Please design the lid of a small camera pod on a racing quadcopter. It joins two upright walls and lets the video antenna's stem out.

Take the lid's middle as datum, with distances along its slope, rear positive. The walls are 2 mm thick and their inner faces stand 28 mm apart. Each has two slots, 5.2 x 2.15 mm with round ends, centred 13.1 mm ahead of and behind the middle. The second wall is pushed on sideways. Two cross posts, 5 mm thick, run between the walls. One is 17.5 mm ahead, and its top stands 0.7 mm above the level of the lid's underside. The other is 14.9 mm behind, below the lid.

The stem is 3.7 mm thick and passes nearly square through the lid 6.2 mm behind the middle. Its plug, 8 mm across flats, must go down through the lid during assembly. A side shock puts up to 35 N on the whole pod. 2,000 a year, without metal dies.

The wall slots call for a 2 mm plate, and phenolic laminate in that thickness is light and needs no tooling to rout.

The plate is 29.8 mm long and 32 mm wide, so its four tabs end flush with the walls' outer faces. The front edge stops 0.9 mm behind the front post. Each tab is 3.6 mm long. Its square corners fit the round-ended slot with about 0.1 mm to spare at each end. Between the tabs each side is cut back 2 mm to bear on the wall's inner face. Relief holes of 1.1 mm radius at the tab roots let the wall seat fully.

The window is 17.5 x 9 mm. The plug's flats pass the 9 mm width and its corners lie along the length. The stem then stands about 0.6 mm from the rear edge. Two slots, 17.5 x 2.1 mm, flank the window, with 4.6 mm of laminate between.

The part in FreeCAD (millimetres):

```python
"""Roof."""

import FreeCAD as App
import Part
from FreeCAD import Vector

PLATE_T = 2
POD_W = 28
RELIEF_R = 1.1
ROOF_L = 29.8
ROOF_TAB = 3.6
ROOF_WINDOW, ROOF_SLOT_Y, ROOF_SLOT_W = (17.5, 9), 10.2, 2.1


def slot(length, width, y):
    """A slot cutter along x, with its overall length, centred on x = 0."""
    r = width / 2
    x = length / 2 - r
    edges = [
        Part.LineSegment(Vector(-x, y - r, 0), Vector(x, y - r, 0)).toShape(),
        Part.Arc(Vector(x, y - r, 0), Vector(x + r, y, 0), Vector(x, y + r, 0)).toShape(),
        Part.LineSegment(Vector(x, y + r, 0), Vector(-x, y + r, 0)).toShape(),
        Part.Arc(Vector(-x, y + r, 0), Vector(-x - r, y, 0), Vector(-x, y - r, 0)).toShape(),
    ]
    return Part.Face(Part.Wire(edges)).extrude(Vector(0, 0, PLATE_T))


bay = ROOF_L - 2 * ROOF_TAB

# outline, counterclockwise: each tabbed end, then a bay edge between its two reliefs
x_bay, x_end = bay / 2, ROOF_L / 2
y_bay, y_end = POD_W / 2, POD_W / 2 + PLATE_T
edges = []
for s in (1, -1):
    end = [(x_bay, -y_bay), (x_bay, -y_end), (x_end, -y_end),
           (x_end, y_end), (x_bay, y_end), (x_bay, y_bay)]
    points = [Vector(s * x, s * y, 0) for x, y in end]
    for a, b in zip(points, points[1:]):
        edges.append(Part.LineSegment(a, b).toShape())

    x_relief = x_bay - 2 * RELIEF_R
    a = Vector(s * x_relief, s * y_bay, 0)
    b = Vector(-s * x_relief, s * y_bay, 0)
    edges.append(Part.Arc(points[-1],
                          Vector(s * (x_bay - RELIEF_R), s * (y_bay - RELIEF_R), 0),
                          a).toShape())
    edges.append(Part.LineSegment(a, b).toShape())
    edges.append(Part.Arc(b,
                          Vector(-s * (x_bay - RELIEF_R), s * (y_bay - RELIEF_R), 0),
                          Vector(-s * x_bay, s * y_bay, 0)).toShape())
roof = Part.Face(Part.Wire(edges)).extrude(Vector(0, 0, PLATE_T))

window = Part.makeBox(ROOF_WINDOW[0], ROOF_WINDOW[1], PLATE_T,
                      Vector(-ROOF_WINDOW[0] / 2, -ROOF_WINDOW[1] / 2, 0))
corners = [e for e in window.Edges if abs(e.BoundBox.ZLength - PLATE_T) < 0.01]
window = window.makeFillet(RELIEF_R, corners)

roof = roof.cut(window)
for y in (-ROOF_SLOT_Y, ROOF_SLOT_Y):
    roof = roof.cut(slot(ROOF_WINDOW[0], ROOF_SLOT_W, y))

result = roof
Part.show(result)
```
